A hotel robot of 65 kg laden is built on this part, whose top face lies 85 mm above the floor. Positions are in mm from its centre, y rearward. On top stand six M6-ended posts at (±180, ±112) and (±138, −162), four 12 mm suspension rods with M6 ends at (±141, ±56), shelves on M5 at (±91, 58 and 142), and the battery's fixings on M4 at (±134, −88 and −138) and (0, −5.8, −17.8, −180 and −192). Below are casters on 46 mm squares of M6 about (±108, 140) and (±100, −148), a nose wheel on M5 at (±18, −190 and −210), and skirt tabs on M4 at (±67, ±219). Wheels of 165 × 44 mm at x = ±190 pass through, with 84 mm brakes in to x = ±141, 54 mm clamps to ±109 and leads to ±60. So does a 12 mm drain at (147, 111). The skirt's inner radius is 242.7 at the plate's underside. Level with the plate, an 8 mm dock receiver reaches in to y = −236 at the front and its lead to −224, and at the rear a blank's tongue, 14 mm wide, reaches in to 233. 2,000 a year.

Everything that rolls or stands is located from this one part, so it is a single flat disc, laser-cut from 7.94 mm S235, tapped and powder coated. The 3.3 mm holes for the M4 threads are too small to laser in this thickness, so they are drilled. The thickness gives an M6 thread nearly eight turns, so casters need no nuts on top, where battery and shelves lie. It also puts about 8 kg of steel low down, which steadies a tall robot.

The radius of 238 leaves 4.7 mm to the skirt. Each side has one opening, stepped to suit what passes: 177 mm for the wheel, 89 for the brake, 78 for the clamp and 28 for the leads. Between the brake's opening and each rod's hole 8.2 mm of steel remains.

Posts and rods have threads of their own, so they get 6.6 mm clearance holes and screws from below. The drain passes a 13 mm hole. Front and rear edges have notches 80 mm wide, in to y = ±217, which clear the dock receiver with its lead and the blank's tongue.

The model, in CadQuery:

```python
"""Bottom plate. Its underside is at z = 0."""

import math
import cadquery as cq

SIDES = (1, -1)  # left, right


def sin(degrees):
    return math.sin(math.radians(degrees))


def cos(degrees):
    return math.cos(math.radians(degrees))


def from_front(r, angle):
    """A point of the plan, so many degrees from the front toward the left."""
    return (r * sin(angle), -r * cos(angle))


def from_rear(r, angle):
    return from_front(r, 180 - angle)


def grid(dx, dy, x=0, y=0):
    return [(x + i * dx / 2, y + j * dy / 2) for i in SIDES for j in SIDES]


CLEAR = {3: 3.4, 4: 4.5, 5: 5.5, 6: 6.6, 8: 9}  # ISO 273 medium
BASE_T = 7.94
LOWER_TAB_R, LOWER_TABS = 229, (-17, 17)
BASE_R = 238
POSTS = grid(360, 224) + [(s * 138, -162) for s in SIDES]
CASTERS = [(s * x, y) for s in SIDES for x, y in ((108, 140), (100, -148))]  # they take pitch and roll, and each swings 3 clear of the skirt
CASTER_HOLES = 46
NOSE_Y = -200
NOSE_HOLES = grid(36, 20, y=NOSE_Y)
BATTERY = (240, 130, 90)
BATTERY_Y = -100
PAD = (72, 120, 3)
PAD_SQUEEZE = 0.8
GUARD_Y = -113
GUARD_HOLES = grid(BATTERY[0] + 28, 50, y=GUARD_Y)
SHELF_Y = 105
SHELF_HOLES = grid(182, 84, y=SHELF_Y - 5)
BRACKET_HOLES = (15, 27)
WHEEL_X = 190
WHEEL_D = 165
BRAKE_D = 84
BRAKE_BACK = -49
SLIDER_X = 141
ROD_Y = 56
RODS = grid(2 * SLIDER_X, 2 * ROD_Y)
CLAMP_X = 125
CLAMP_W = 54
DRAIN_AT = from_rear(184, 53)
DRAIN_HOLE = 13
TAB_HOLES = [from_front(LOWER_TAB_R, a + turn) for turn in (0, 180) for a in LOWER_TABS]
BATTERY_STOPS = [
    (0, BATTERY_Y + s * (BATTERY[1] / 2 + x) + pad)
    for s, pad in zip(SIDES, (PAD[2] - PAD_SQUEEZE, 0))
    for x in BRACKET_HOLES
]
CASTER_SCREWS = [at for x, y in CASTERS for at in grid(CASTER_HOLES, CASTER_HOLES, x, y)]


def openings(points, length, width, r):
    return (
        cq.Workplane("XY")
        .pushPoints(points)
        .box(length, width, BASE_T, centered=(True, True, False))
        .edges("|Z")
        .fillet(r)
    )


plate = cq.Workplane("XY").circle(BASE_R).extrude(BASE_T)

for inner, wide, r in (
    (WHEEL_X - 34, WHEEL_D + 12, 10),
    (WHEEL_X + BRAKE_BACK - 3, BRAKE_D + 5, 4),
    (CLAMP_X - 19, CLAMP_W + 24, 5),
    (60, 28, 10),
):  # wheel, brake, axle clamp, motor lead
    plate = plate.cut(openings([(s * (inner + 60), 0) for s in SIDES], 120, wide, r))
plate = plate.cut(openings([(0, -BASE_R), (0, BASE_R)], 80, 42, 8))

for d, points in (
    (CLEAR[6], POSTS + RODS),
    (6, CASTER_SCREWS),
    (DRAIN_HOLE, [DRAIN_AT]),
    (5, SHELF_HOLES + NOSE_HOLES),
    (4, GUARD_HOLES + BATTERY_STOPS + TAB_HOLES),
):
    plate = plate.pushPoints(points).circle(d / 2).cutThruAll()

result = plate
```
